Fifty a year of this open box carry an indoor tracked robot; sizes run from its middle at axle height, and a half turn gives the other side. A servo 40.4 x 20 x 36.7 mm drops in, output at X -46.8, case centred at X -36.7, its 2.5 mm ears, with holes on 49.5 x 10 mm, bearing 16.1 mm out and its lead leaving the nearer end; M3 idler axles at X 0 and 46.8, the end one adjustable 2 mm outward, clamp with 420 N between 9 mm washers, the outer seated 32.5 mm out, into nuts that must not turn, and a knock adds 0.6 N m. The lid lies 10.4 mm up, its 5.5 mm posts ending 5.4 mm down on 120 x 50 mm and screwed from beneath, while the tracks, 18.65 mm in radius round the end axles, should meet a sill first.

Two servos, four axles and a lid all need seats in one piece, and at 50 a year PLA printing gives them without tooling.

It prints floor down. The lower ends are rounded at 18.2 mm about the end axles, just inside the tracks' 18.65 mm, and lean out by at most 43 degrees, so they need no support. The floor is 2.4 mm thick and most walls are 2 mm.

The ears drop into 2.7 mm slots. A 14 mm deep block behind each outer ear takes its screw, and that corner is left open for the screwdriver.

At each axle, 5 mm of plastic lies between the washers. Round the end slot, 420 N on about 48 mm² is 9 MPa, which PLA carries. The middle nut drops into a pocket. The end nut slides in a channel, so it can't turn while the axle is adjusted.

Raised corner blocks carry the lid's posts and keep the screw heads inside the rounded ends. The middle axle holes and ear pilots are drilled, because holes printed lying down come out oval.

The part in CadQuery (millimetres):

```python
"""Tub. Origin: in the middle, at axle height."""

import math
import cadquery as cq

TRACK_Y = 44.5  # centre line of each track
WHEEL_D = 29.5
WHEEL_W = 22
TEETH = 12
EDGE = 0.4  # chamfer on bed edges and at the mouths of bores
LEAD_IN = 0.8  # chamfer where one print slides into or round another part
PLAY = 0.3  # between a print and what it locates
LINKS = 34  # cross ribs round the loop
TAKE_UP = 2  # each end axle slides out this far in its slot for a track that is long or has set
BAND_T = 0.8
BAR_H = 1.1
SERVO_L = 40.4
SERVO_W = 20
SERVO_NOSE = 10.1  # from the output to the nearer end of the case
SERVO_UP = 10  # case top above the ears' underside
SERVO_DOWN = 26.7  # case bottom below the ears' underside
EARS_L = 54.5
EAR_PITCH = (49.5, 10)
COLLAR_H = 1.6
SPLINE_H = 3.8
GROMMET_UP = 4  # above the case bottom
HORN_T = 2
BODY_L = 130
BODY_W = 60
WALL = 2
FLOOR_T = 2.4
HEADROOM = 0.4  # over the servos
LID_HOLE_INSET = 5
POST_D = 5.5
POST_ROOM = 0.5  # round a post in the tub's corner
POST_SEAT_Z = -5.4  # top of the block that each post stands on, from the axles' height
POST_SEAT_T = 2.8  # from a post's foot down to the face of its screw's head
SERVO_BLOCK_DEPTH = (14, 5)  # behind the outer ear and behind the inner one
EAR_SLOT_W = 2.7
EAR_PILOT_D = 2.8
EAR_PILOT_DEPTH = 11.5
BULKHEAD_H = 16
FLOOR_RIB_H = 6
SHAFT_OPENING = (13.5, 7.2)  # how far it reaches past the axis toward the middle, and below it
SHAFT_OPENING_R = 5
HORN_RELIEF = (20, 1)  # across and deep, where the heads of the wheel screws pass the wall
SERVO_WALL_T = 3.4  # the side wall in front of a servo
LEAD_NOTCH_W = 5
AXLE_BOSS = (13, 10)  # wide, and deep from the wall's outside
AXLE_BOSS_TOP = 6  # above the axle
AXLE_PAD_D = 10  # on the wall's outside, under the outer washer
AXLE_HOLE_D = 3.2
NUT_SLOT_W = 5.7
WASHER_SEAT = 2.5  # from the wall's outside to the inner washer
WASHER = (3.2, 9, 0.8)  # ISO 7093 M3: bore, outside, thickness
END_PLAY = 0.2  # of an idler, toward the washer and again toward the screw's head
M3_CLEAR = 3.4
NUT_H = 4
LID_SCREW = (2.2, 13, 3.8)  # thread, length, head
LID_SCREW_HOLES = (2.4, 4.1)  # for its shank and its head
WHEEL_R = WHEEL_D / 2
BAND_R = WHEEL_R + BAR_H  # inside of the band round a wheel
PITCH_R = BAND_R + BAND_T / 2
LINK_PITCH = 2 * math.pi * PITCH_R / TEETH  # of the sprocket, and of the track as fitted
AXLE_PITCH = (LINKS - TEETH) * LINK_PITCH / 4  # from the middle axle to each end axle
WHEEL_Y = TRACK_Y - WHEEL_W / 2  # inner faces of the wheels
DRIVE_X = -AXLE_PITCH
IDLER_XS = (0, AXLE_PITCH)
NOSE_R = BODY_L / 2 - AXLE_PITCH  # the lower ends of the tub stay inside the tracks
FLOOR_TOP = -SERVO_W / 2  # heights in the tub count from the axles
TUB_BOTTOM = FLOOR_TOP - FLOOR_T
TUB_TOP = SERVO_W / 2 + HEADROOM
ROOM_H = TUB_TOP - FLOOR_TOP
POST_L = TUB_TOP - POST_SEAT_Z
POST_GRID = (BODY_L - 2 * LID_HOLE_INSET, BODY_W - 2 * LID_HOLE_INSET)
SERVO_MID = SERVO_NOSE - SERVO_L / 2
SERVO_X = DRIVE_X - SERVO_MID  # middle of the case in the tub
EAR_SCREW_AT = (SERVO_X - EAR_PITCH[0] / 2, EAR_PITCH[1] / 2)  # upper hole of the outer ear
SPLINE_TOP = SERVO_UP + COLLAR_H + SPLINE_H
HORN_TOP = SPLINE_TOP + HORN_T
EAR_Y = WHEEL_Y - HORN_TOP  # the face that the ears bear on
LEAD_Y = SERVO_DOWN - GROMMET_UP - EAR_Y
SLEEVE_Y = WHEEL_Y - END_PLAY
AXLE_PAD_Y = SLEEVE_Y - WASHER[2]
INNER_WASHER_Y = BODY_W / 2 - WASHER_SEAT
NUT_Y = INNER_WASHER_Y - WASHER[2]
ON_BASE = (True, True, False)


def side_plane(y):
    """Upright plane y out from the tub's middle on the near side, facing outward."""
    return cq.Workplane("XZ", origin=(0, -y, 0))


def hull_section(inset=0):
    """The tub from the side, that far inside its skin and with no floor yet: each lower end is rounded about its axle."""
    end_x, r = BODY_L / 2 - inset, NOSE_R - inset
    return (
        cq.Workplane("XZ")
        .moveTo(-end_x, NOSE_R)
        .lineTo(-end_x, 0)
        .tangentArcPoint((-AXLE_PITCH, -r), relative=False)
        .lineTo(AXLE_PITCH, -r)
        .tangentArcPoint((end_x, 0), relative=False)
        .lineTo(end_x, NOSE_R)
        .close()
    )


def block(at, size, centered=False):
    """Box of that size, with its low corner at that point unless centered."""
    return cq.Workplane("XY", origin=at).box(*size, centered=centered)


inner_l, inner_w = BODY_L - 2 * WALL, BODY_W - 2 * WALL
bay_l = SERVO_L + 2 * PLAY
bay_start, bay_end = SERVO_X - bay_l / 2, SERVO_X + bay_l / 2
wall_y = SERVO_WALL_T - BODY_W / 2
slot_y = -EAR_Y - EAR_SLOT_W
seat_l = 2 * LID_HOLE_INSET
opening_x = DRIVE_X + SHAFT_OPENING[0]
cradle_y = SERVO_DOWN - EAR_Y + LEAD_IN + WALL / 2
travels = (0, TAKE_UP)  # of the middle axle and the end axle
pad_h = AXLE_PAD_Y - BODY_W / 2
pad_w = AXLE_PAD_D + 2 * pad_h
washer_slot_w = WASHER[1] + PLAY
slot_x = AXLE_PITCH + TAKE_UP / 2  # middle of the end axle's slot

tub = (
    block((0, 0, TUB_BOTTOM), (BODY_L, BODY_W, TUB_TOP - TUB_BOTTOM), ON_BASE)
    .edges("|X and <Z")
    .chamfer(EDGE)
)

# Room inside, eased round the lid's posts
room = (
    hull_section(WALL)
    .extrude(inner_w / 2, both=True)
    .intersect(block((0, 0, FLOOR_TOP), (BODY_L, BODY_W, ROOM_H), ON_BASE))
)
rim = (inner_l / 2 + WALL / 2, inner_w / 2 + WALL / 2)
tub = (
    tub.cut(room)
    .faces(">Z")
    .edges(cq.selectors.BoxSelector((-rim[0], -rim[1], TUB_TOP - 1), (rim[0], rim[1], TUB_TOP + 1)))
    .chamfer(EDGE)
)
tub = (
    tub.copyWorkplane(cq.Workplane("XY", origin=(0, 0, POST_SEAT_Z)))
    .rarray(*POST_GRID, 2, 2)
    .circle(POST_D / 2 + POST_ROOM)
    .cutBlind(POST_L)
)

# A block in each corner raises the post's seat clear of the rounded end
tub = tub.union(
    cq.Workplane("XY", origin=(0, 0, FLOOR_TOP))
    .rarray(POST_GRID[0], BODY_W / 2 - slot_y, 2, 2)
    .box(seat_l, BODY_W / 2 + slot_y, POST_SEAT_Z - FLOOR_TOP, centered=ON_BASE)
)

# A block at each end of the servo's bay, and a thicker wall in front of it
fittings = (
    block((-BODY_L / 2, -EAR_Y, FLOOR_TOP), (BODY_L / 2 + bay_start, SERVO_BLOCK_DEPTH[0], ROOM_H))
    .union(
        block(
            (bay_end, -BODY_W / 2, FLOOR_TOP),
            (-bay_end - AXLE_BOSS[0] / 2, BODY_W / 2 - EAR_Y + SERVO_BLOCK_DEPTH[1], ROOM_H),
        )
    )
    .union(block((bay_start, -BODY_W / 2, FLOOR_TOP), (bay_l, SERVO_WALL_T, ROOM_H)))
)

# Bulkhead to the opposite wall, and the cradle's rib behind the servo
fittings = fittings.union(
    block((bay_end, -EAR_Y, FLOOR_TOP), (WALL, inner_w / 2 + EAR_Y, BULKHEAD_H))
).union(
    block(
        ((bay_end - inner_l / 2) / 2, cradle_y, FLOOR_TOP),
        (inner_l / 2 + bay_end, WALL, FLOOR_RIB_H),
        ON_BASE,
    )
)

# Axle bosses; a rib ties the middle ones to each other, and each end one to the cradle
for x, travel, rib_end in zip(IDLER_XS, travels, (0, cradle_y)):
    foot = (x + travel / 2, -BODY_W / 2, FLOOR_TOP)
    boss_size = (AXLE_BOSS[0] + travel, AXLE_BOSS[1], AXLE_BOSS_TOP - FLOOR_TOP)
    rib_size = (WALL, BODY_W / 2 - rib_end, FLOOR_RIB_H)
    fittings = fittings.union(block(foot, boss_size, (True, False, False)))
    fittings = fittings.union(block(foot, rib_size, (True, False, False)))
tub = tub.union(fittings).union(fittings.rotate((0, 0, 0), (0, 0, 1), 180))

# Both lower ends are rounded, so that the tracks meet a sill first
tub = tub.intersect(hull_section().extrude(BODY_W, both=True))

end_plane = cq.Workplane("YZ", origin=(-BODY_L / 2, 0, 0))
nut_r = NUT_SLOT_W / 2  # to a flat
nut_corner = nut_r / math.cos(math.pi / 6)
nut_half_side = nut_corner / 2
nut_x = AXLE_PITCH + TAKE_UP
channel_x = AXLE_PITCH - AXLE_BOSS[0] / 2

# The two sides are alike: each is cut while it is the near one, then the tub is turned round
for _ in range(2):
    # Bay for the servo; its corner of the tub is open above the post's seat
    tub = tub.cut(block((bay_start, wall_y, FLOOR_TOP), (bay_l, -wall_y, ROOM_H)))
    tub = tub.cut(
        block(
            (DRIVE_X - BODY_W / 2, -EAR_Y - BODY_W / 2, POST_SEAT_Z),
            (BODY_W / 2, BODY_W / 2, POST_L),
        )
    )

    # Both ears drop into a slot; lead-ins for them and for the case
    tub = (
        tub.copyWorkplane(end_plane)
        .polyline(
            [
                (slot_y, FLOOR_TOP),
                (slot_y, TUB_TOP - LEAD_IN),
                (slot_y - LEAD_IN, TUB_TOP),
                (-EAR_Y + LEAD_IN, TUB_TOP),
                (-EAR_Y, TUB_TOP - LEAD_IN),
                (-EAR_Y, FLOOR_TOP),
            ]
        )
        .close()
        .cutBlind(BODY_L / 2 + SERVO_X + EARS_L / 2 + PLAY)
    )
    tub = (
        tub.copyWorkplane(side_plane(-wall_y))
        .polyline(
            [
                (bay_start - LEAD_IN, TUB_TOP),
                (bay_start, TUB_TOP - LEAD_IN),
                (bay_end, TUB_TOP - LEAD_IN),
                (bay_end + LEAD_IN, TUB_TOP),
            ]
        )
        .close()
        .cutBlind(wall_y)
    )

    # Pilot for the screw that clamps the outer ear, on the servo's 49.5 x 10 pattern
    tub = (
        tub.copyWorkplane(side_plane(EAR_Y))
        .pushPoints([EAR_SCREW_AT])
        .cskHole(EAR_PILOT_D, EAR_PILOT_D + 2 * EDGE, 90, EAR_PILOT_DEPTH)
    )

    # Opening for the servo's output, and room for the heads behind the horn
    tub = tub.cut(
        block(
            (seat_l - BODY_L / 2, -BODY_W / 2, -SHAFT_OPENING[1]),
            (opening_x + BODY_L / 2 - seat_l, SERVO_WALL_T, 2 * ROOM_H),
        )
        .edges("|Y")
        .fillet(SHAFT_OPENING_R)
    )
    tub = (
        tub.copyWorkplane(side_plane(BODY_W / 2))
        .moveTo(DRIVE_X, 0)
        .circle(HORN_RELIEF[0] / 2)
        .cutBlind(-HORN_RELIEF[1])
    )

    # Pads for the outer washers, and pockets that the inner ones drop into
    tub = (
        tub.copyWorkplane(side_plane(BODY_W / 2))
        .circle(pad_w / 2)
        .extrude(pad_h, taper=45)
        .moveTo(slot_x, 0)
        .slot2D(pad_w + TAKE_UP, pad_w)
        .extrude(pad_h, taper=45)
    )
    tub = (
        tub.copyWorkplane(side_plane(INNER_WASHER_Y))
        .circle(washer_slot_w / 2)
        .moveTo(slot_x, 0)
        .slot2D(washer_slot_w + TAKE_UP, washer_slot_w)
        .cutBlind(-(WASHER[2] + PLAY))
        .moveTo(0, AXLE_BOSS_TOP / 2)
        .rect(washer_slot_w, AXLE_BOSS_TOP)
        .moveTo(slot_x, AXLE_BOSS_TOP / 2)
        .rect(washer_slot_w + TAKE_UP, AXLE_BOSS_TOP)
        .cutBlind(-(WASHER[2] + PLAY))
    )

    # Middle axle hole, and the end axle's slot: the track draws that axle to the inner end, where the pitch is true
    tub = (
        tub.copyWorkplane(side_plane(AXLE_PAD_Y))
        .pushPoints([(0, 0)])
        .cskHole(AXLE_HOLE_D, AXLE_HOLE_D + 2 * PLAY, 90, AXLE_BOSS[1] + pad_h)
        .moveTo(slot_x, 0)
        .slot2D(TAKE_UP + M3_CLEAR, M3_CLEAR)
        .cutBlind(-(AXLE_BOSS[1] + pad_h))
    )

    # ISO 10511 M3 lock nuts: the middle one drops in, the end one slides in a channel that keeps it from turning
    tub = (
        tub.copyWorkplane(side_plane(NUT_Y))
        .polyline(
            [
                (0, -nut_corner),
                (nut_r, -nut_half_side),
                (nut_r, AXLE_BOSS_TOP - EDGE),
                (nut_r + EDGE, AXLE_BOSS_TOP),
                (-nut_r - EDGE, AXLE_BOSS_TOP),
                (-nut_r, AXLE_BOSS_TOP - EDGE),
                (-nut_r, -nut_half_side),
            ]
        )
        .close()
        .polyline(
            [
                (channel_x, -nut_r - EDGE),
                (channel_x + EDGE, -nut_r),
                (nut_x + nut_half_side, -nut_r),
                (nut_x + nut_corner, 0),
                (nut_x + nut_half_side, nut_r),
                (channel_x + EDGE, nut_r),
                (channel_x, nut_r + EDGE),
            ]
        )
        .close()
        .cutBlind(-(NUT_H + PLAY))
    )

    # Notch for the lead in the end wall
    tub = (
        tub.copyWorkplane(end_plane)
        .moveTo(LEAD_Y, ROOM_H / 2)
        .slot2D(ROOM_H + LEAD_NOTCH_W, LEAD_NOTCH_W, 90)
        .cutBlind(WALL + LEAD_IN)
    )

    tub = tub.rotate((0, 0, 0), (0, 0, 1), 180)

# The lid's screws come from below and are sunk inside the rounded ends
shank_d, head_d = LID_SCREW_HOLES
sink_z = POST_SEAT_Z - POST_SEAT_T - (head_d - LID_SCREW[2]) / 2
from_below = cq.Workplane(cq.Plane(origin=(0, 0, sink_z), xDir=(1, 0, 0), normal=(0, 0, -1)))
tub = (
    tub.copyWorkplane(from_below)
    .rarray(*POST_GRID, 2, 2)
    .cskHole(shank_d, head_d, 90, POST_SEAT_Z - sink_z)
    .rarray(*POST_GRID, 2, 2)
    .circle(head_d / 2)
    .cutBlind(ROOM_H)
)

result = tub
```
